Tools must not roll off our gantry's platforms onto people below. Please design the kick strip for the short railing. The railing has two 40 x 40 mm posts with centres 390 mm apart, and the strip lies against their flat faces. The next railing in the row starts 100 mm further on, centre to centre, and has a strip of its own.

It must stand at least 100 mm high, with no more than 12 mm open beneath it. The load is a kick or a dropped spanner. People touch it with hands and boots. 1,200 a year.

Flat bar, 100 x 3 mm in S235, comes at just the height asked, so one saw cut at each end makes the part. It is set 10 mm above the floor, inside the 12 allowed, and that slit lets water and dust out.

The length is 480 mm. One railing takes up 390 + 100 = 490 mm of the row, so neighbouring strips end 10 mm apart: too narrow for most tools to slip through, and wide enough to take up errors in setting the posts. The strip runs 25 mm past each post's outer face. That is short enough for 3 mm of steel to stay stiff against a boot. The edges of both faces are broken by 0.3 mm.

The model, in build123d:

```python
"""Short toe board."""

import math
from build123d import *

REAMER_STOP = 0.5  # short of the drill's cone
EDGE_BREAK = 0.3  # on the cut edges that hands and cables meet, where a piece is too large to tumble
RAILING_GAP = 100
RAILING_SPANS = {"Long": 1140, "Short": 390}
TOE_BOARD = (100, 3)
TOE_GAP = 10


def outline(*points):
    """A sketch through corners (x, y) or (x, y, radius)."""
    edges, ends = [], []
    for a, b, c in zip(points[-1:] + points[:-1], points, points[1:] + points[:1]):
        p = Vector(*b[:2])
        u, v = (Vector(*a[:2]) - p).normalized(), (Vector(*c[:2]) - p).normalized()
        if len(b) > 2 and b[2]:
            half = math.acos(u.dot(v)) / 2
            ends.append((p + u * (b[2] / math.tan(half)), p + (u + v).normalized() * (b[2] / math.sin(half) - b[2]), p + v * (b[2] / math.tan(half))))
            edges.append(Edge.make_three_point_arc(*ends[-1]))
        else:
            ends.append((p, p, p))
    return closed(edges + [Edge.make_line(a[2], b[0]) for a, b in zip(ends, ends[1:] + ends[:1])])


def closed(edges):
    sketch = Face(Wire(edges))
    return sketch if sketch.normal_at().Z > 0 else Face(Wire([edge.reversed(reconstruct=True) for edge in edges[::-1]]))


def rect(x0, x1, y0, y1, r=0.0):
    return outline((x0, y0, r), (x1, y0, r), (x1, y1, r), (x0, y1, r))


def centred(w, h, r=0.0):
    return rect(-w / 2, w / 2, -h / 2, h / 2, r)


def prism(sketch, z0, z1, plane=Plane.XY, mode=Mode.ADD, taper=0.0, edge=0.0):
    """Extrudes a sketch from z0 to z1 over a plane; with taper it narrows toward z1, where its edge may be rounded."""
    if not taper:
        extrude(plane.offset(z0) * sketch, amount=z1 - z0, dir=plane.z_dir, mode=mode)
        return
    with BuildPart() as tapered:
        extrude(sketch, amount=abs(z1 - z0), taper=taper)
        if edge:
            fillet(tapered.faces().sort_by(Axis.Z)[-1].edges(), edge)
        if z1 < z0:
            mirror(about=Plane.XY, mode=Mode.REPLACE)
    add(plane.offset(z0) * tapered.part, mode=mode)


def turned(profile, plane=Plane.XY, mode=Mode.ADD):
    """Revolves a profile (radius, z[, corner radius]) about the plane's normal."""
    side = Plane(plane.origin, x_dir=plane.x_dir, z_dir=-plane.y_dir)
    revolve(side * outline(*profile), Axis(plane.origin, plane.z_dir), mode=mode)


def sunk(profile, plane, points):
    """The same turned hole at each point of a plane."""
    with BuildPart() as tool:
        turned(profile)
    with Locations(*(plane.location * Pos(*p) for p in points)):
        add(tool.part, mode=Mode.SUBTRACT)


def holes(plane, points, d, depth, above=0.0):
    sunk([(0, above), (d / 2, above), (d / 2, -depth), (0, -depth)], plane, points)


def threaded(plane, points, m, depth, pitch=None):
    """Threads that go right through; pitch, if they are fine."""
    sunk([(0, 0), (m / 2, 0), (m / 2, -depth), (0, -depth)], plane, points)


def reamed(plane, points, d, depth):
    """H7 holes with a lead-in; the drill goes on under them."""
    drill, end = d / 2 - 0.1, depth + REAMER_STOP
    sunk([(0, 0), (d / 2 + 0.3, 0), (d / 2, -0.3), (d / 2, -depth), (drill, -depth), (drill, -end), (0, -end - drill * math.tan(math.radians(20)))], plane, points)


def top(z):
    return Plane.XY.offset(z)


def plate(sketch, t, *patterns):
    """A flat piece with its patterns of holes (points, diameter[, kind])."""
    with BuildPart() as flat:
        prism(sketch, 0, t)
        for points, d, *kind in patterns:
            {"tapped": threaded, "reamed": reamed, "plain": holes}[kind[0] if kind else "plain"](top(t), points, d, t)
    return flat.part


def deburred(blank):
    """A plate, or a section along z, with the cut edges of both faces broken; of its round holes, those that a hand goes into."""
    with BuildPart() as piece:
        add(blank)
        first, *_, last = piece.faces().filter_by(Plane.XY).sort_by(Axis.Z)
        chamfer([edge for edge in first.edges() + last.edges() if not edge.is_closed or edge.radius > 50], EDGE_BREAK)
    return piece.part


span = RAILING_SPANS["Short"]

result = deburred(plate(centred(span + RAILING_GAP - TOE_GAP, TOE_BOARD[0]), TOE_BOARD[1]))
```
